- Closes the top and rear of a microscope's viewing head and carries the upright camera port.
- Datum: optical axis (x rearward) and this part's top face (z = 0).
- Port sleeve: M24 x 0.75 on the axis, thread from 1.3 to 5.5 mm below its flange. The 42 mm flange sits on the top face and must stand square to the axis.
- Two pillars end at z = -4, at (0, ±16.5), tapped M3.
- Housing: level joint at z = -20.5, upright joint at x = -24. At the level joint the housing is 104 mm wide in front and 90 mm at the rear, x = 41.5.
- Prism inside: up to z = -16, 22 mm wide. Keep the beam clear.
- Carries the weight of port, tube and a small camera. Light-tight, wiped with ethanol.
- 4,000 a year.

The camera port needs a stiff, flat roof, and the rest only has to keep out light and dust. A380 die casting gives both in one shell: a 4 mm roof and 3 mm walls. It is drawn rearward and a little up, and gated under the rear wall, out of sight.

The roof rests on the two pillars, so two countersunk M3 screws pull it down without loading the thin joint. Their heads end flush with the top face.

The port's hole is tapped M24 x 0.75. Only 2.7 mm of thread engages in the 4 mm roof. That is enough, because the 42 mm flange takes the tilt and the thread just holds it down. The inside is blackened against stray light.

The model, in FreeCAD:

```python
"""Head cover. The optical axis is the z axis and x runs rearward, but the top face lies at z = 298, not 0."""

import FreeCAD as App
import Part
from FreeCAD import Vector

DOWN = Vector(0, 0, -1)
SIDES = (-1, 1)
STOCK = 0.5  # on cast faces that are machined

FACE_AT, FACE_NORMAL = Vector(-53, 0, 298), Vector(-1, 0, 1).normalize()
FACE_W, FACE_DEPTH = 61, 17
HEAD_Z, HEAD_REAR, HEAD_W, HEAD_WALL, SEAM_Z, ROOF_T = (249.5, 298), 41.5, 46.5, 3, 277.5, 4
SEAM_X, WAIST_X = (-23.7, -24.3), -7.5
PILLAR_Y = 16.5
PILLAR_H = 40
HEAD_FLOOR = HEAD_Z[1] - ROOF_T - PILLAR_H
SLEEVE_THREAD_D = 24
SCREW_D, SCREW_HEAD_D = 3.4, 6.72  # clearance hole for an ISO 10642 M3 screw


def prism(points, along):
    """Extrudes the polygon through the points."""
    return Part.Face(Part.makePolygon([*points, points[0]])).extrude(along)


def head_body(wall=0):
    """The outside of housing and cover together, or the room in them."""
    bottom, top = (HEAD_FLOOR + STOCK, HEAD_Z[1] - ROOF_T) if wall else (HEAD_Z[0] - STOCK, HEAD_Z[1])
    profile = [(-100, bottom), (HEAD_REAR - 1 - wall, bottom), (HEAD_REAR - wall, top), (-100, top)]
    crease = FACE_AT - FACE_NORMAL * FACE_DEPTH
    crease_x = crease.x + SEAM_Z - crease.z - wall / 2
    plan = [(crease_x, -1), (crease_x, FACE_W - wall - 0.3), (WAIST_X - wall / 2, HEAD_W - wall), (150, HEAD_W - wall - 5), (150, -1)]
    lean = Vector(1, 0.02, 1)
    start = Vector(0, 0, SEAM_Z) - lean * 40
    half = prism([start + Vector(x, y, 0) for x, y in plan], lean * 80)
    half = half.common(prism([Vector(x, 0, z) for x, z in profile], Vector(0, 70, 0)))
    body = half.fuse(half.mirror(Vector(0, 0, 0), Vector(0, 1, 0))).removeSplitter()
    if not wall:
        corners = [e for e in body.Edges if e.CenterOfMass.x > HEAD_REAR - 2 and abs(e.CenterOfMass.y) > 30]
        body = body.Solids[0].makeFillet(1.5, corners)
    return body


SEAM = [(SEAM_X[0], SEAM_Z), (100, SEAM_Z), (100, SEAM_Z + 41), (2 * SEAM_X[1] - SEAM_X[0], SEAM_Z + 41)]  # round the cover

cover = head_body().cut(head_body(HEAD_WALL))
cover = cover.common(prism([Vector(x, -70, z) for x, z in SEAM], Vector(0, 140, 0)))

cover = cover.cut(Part.makeCylinder(SLEEVE_THREAD_D / 2, 5.5, Vector(0, 0, HEAD_Z[1]), DOWN))
for side in SIDES:
    at = Vector(0, side * PILLAR_Y, HEAD_Z[1])
    cover = cover.cut(Part.makeCylinder(SCREW_D / 2, 5, at, DOWN))
    cover = cover.cut(Part.makeCone(SCREW_HEAD_D / 2, SCREW_D / 2, (SCREW_HEAD_D - SCREW_D) / 2, at, DOWN))

result = cover
Part.show(result)
```
